- Purpose: join a robot's wrist to its last gear and carry the bearing of the tool flange.
- Datum: wrist centre on the tool axis, z toward the tool.
- Wrist side: seat at z = 54, 73 across, with a 51.97 spigot up to 55.5. Six M3 screws on a 66 circle, first at 30°, driven from the tool side; heads 5.5 across. An O-ring of 56 bore and 1.5 cord seals the seat.
- Gear: fixed ring 50 across, z = 57.5 to 62, held from the wrist side by six M3 on a 44 circle, first at 15°. Inside it a 35.6 cup turns, up to z = 68.5.
- Bearing: 25 × 41 × 8, z = 70.5 to 78.5; its outer ring must be clamped.
- Cap: 59.5 across, seat at z = 80.5, with a 40.9 spigot 2 long that presses on the ring; eight M2.5 on a 48.5 circle, first at 22.5°.
- Load: 3 kg up to 145 from the datum, 10 N m peak torque; coolant mist.
- 250 a year.

Gear ring, bearing and wrist spigot need one axis in a thin sleeve. I turn it from C45, which holds M2.5 threads and grows with heat as the bearing does. Nickel keeps coolant off, with the seats masked.

From the wrist side come a 52 bore for the spigot and a 50 bore for the gear ring, which seats at z = 62. A 38 bore clears the turning cup. From the tool side, the 41 bearing seat stops at z = 70.53. That is 0.03 short, so the cap grips the outer ring before it reaches its own seat. Ring widths vary by more than that, so each bearing seat is faced to its own measured ring. The cap's seam stays open by up to 0.03, which would let the mist through to the bare bearing seat. So a thin film of anaerobic flange sealant goes on the cap's whole seat, round the screw holes too, before it is screwed down. It stays off the spigot, so that none runs into the bearing. To change the bearing, the cap has to be prised off and both faces cleaned and sealed afresh.

Outside, the 73 flange is 3.5 thick and takes the six screws. The body is 55, a 2.5 wall round the gear ring. It swells to 59.5 at the bearing to meet the cap and give its threads metal. It can't swell much more: the M3 heads start 30.25 from the axis, and the bead ends at 29.75. The O-ring's groove is cut in the wrist face.

The model, in CadQuery:

```python
"""J6 housing."""

import math
import cadquery as cq

LEAD = 0.5  # lead-in chamfer
NIP = 0.03  # the bearing's seat is faced this much short of its measured outer ring, so that the cap clamps it
CORD_GROOVE = 1.2
CORD_WIDTH = 2.1
PITCH = {2.5: 0.45, 3: 0.5, 4: 0.7, 5: 0.8, 6: 1, 8: 1.25, 10: 1.5}
CLEAR = {2.5: 2.9, 3: 3.4, 4: 4.5, 5: 5.5, 6: 6.6, 8: 9, 10: 11}


def polar(radius, angle):
    return radius * math.cos(math.radians(angle)), radius * math.sin(math.radians(angle))


def ring(pcd, count, first=0):
    return [polar(pcd / 2, first + 360 * k / count) for k in range(count)]


CUP_SPIGOT = 52
CUP_SEAL = 4
ROLLER_OD = 41
ROLLER_WIDTH = 8
J6_MOTOR_FACE = 50
ADAPTER_TO = 54
J6_FLANGE_D = 73
J6_FLANGE_TO = 57.5
ADAPTER_SPIGOT = 52
ADAPTER_PLATE = 5.5
SPLINE_OD = 50
SPLINE_TO = 62
CUP_BOTTOM = 68.5
CUP_ROOM = 38
CLAMP_THICK = 2
ROLLER_FROM = CUP_BOTTOM + CLAMP_THICK
ROLLER_TO = ROLLER_FROM + ROLLER_WIDTH
J6_BODY_D = 55
BEAD_D = 59.5
BEAD_FROM = 76
BEAD_SPIGOT = 2
BEAD_SEAM = ROLLER_TO + BEAD_SPIGOT  # the nip holds this seam open, so flange sealant fills it


def turned(profile):
    return cq.Workplane("XZ").polyline(profile).close().revolve(360, (0, 0, 0), (0, 1, 0))


def taps(m, points, top, depth, up=False):
    """Tapped holes for screws of size m, to be cut; a blind one is drilled three pitches deeper."""
    r, core, drilled = m / 2, (m - PITCH[m]) / 2, depth + 3 * PITCH[m]
    way = 1 if up else -1
    profile = [(0, 0), (r, 0), (r, depth), (core, depth), (core, drilled), (0, drilled + 0.36 * core)]
    hole = turned([(x, way * z) for x, z in profile]).val()
    return (
        cq.Workplane("XY", origin=(0, 0, top))
        .pushPoints(points)
        .eachpoint(lambda loc: hole.moved(loc), useLocalCoordinates=True)
    )


ADAPTER_TOP = J6_MOTOR_FACE + ADAPTER_PLATE
SPIGOT_LEAD = 0.3
HOUSING_PROFILE = [
    (ADAPTER_SPIGOT / 2, ADAPTER_TO + SPIGOT_LEAD),
    (ADAPTER_SPIGOT / 2 + SPIGOT_LEAD, ADAPTER_TO),
    (J6_FLANGE_D / 2, ADAPTER_TO),
    (J6_FLANGE_D / 2, J6_FLANGE_TO - LEAD),
    (J6_FLANGE_D / 2 - LEAD, J6_FLANGE_TO),
    (J6_BODY_D / 2, J6_FLANGE_TO),
    (J6_BODY_D / 2, BEAD_FROM - 3),
    (BEAD_D / 2, BEAD_FROM + 1.5),
    (BEAD_D / 2, BEAD_SEAM),
    (ROLLER_OD / 2 + LEAD, BEAD_SEAM),
    (ROLLER_OD / 2, BEAD_SEAM - LEAD),
    (ROLLER_OD / 2, ROLLER_FROM + NIP),
    (CUP_ROOM / 2, ROLLER_FROM + NIP),
    (CUP_ROOM / 2, SPLINE_TO),
    (SPLINE_OD / 2, SPLINE_TO),
    (SPLINE_OD / 2, ADAPTER_TOP + 0.3 + LEAD),
    (SPLINE_OD / 2 + LEAD, ADAPTER_TOP + 0.3),
    (ADAPTER_SPIGOT / 2, ADAPTER_TOP + 0.3),
]
J6_CORD = CUP_SPIGOT + CUP_SEAL  # the O-ring's bore

# An O-ring's groove in the flange's face
cord_groove = (
    cq.Workplane("XY", origin=(0, 0, ADAPTER_TO))
    .circle(J6_CORD / 2 + CORD_WIDTH)
    .circle(J6_CORD / 2)
    .extrude(CORD_GROOVE)
)

# Clearance holes
clearance = (
    cq.Workplane("XY", origin=(0, 0, ADAPTER_TO))
    .pushPoints(ring(66, 6, 30))
    .circle(CLEAR[3] / 2)
    .extrude(J6_FLANGE_TO - ADAPTER_TO)
)

# for the gear ring, tapped from the wrist side
spline_taps = taps(3, ring(44, 6, 15), SPLINE_TO, 6.5, up=True)
bead_taps = taps(2.5, ring(48.5, 8, 22.5), BEAD_SEAM, 6)

housing = (
    turned(HOUSING_PROFILE)
    .cut(cord_groove)
    .cut(clearance)
    .cut(spline_taps)
    .cut(bead_taps)
)

result = housing
```
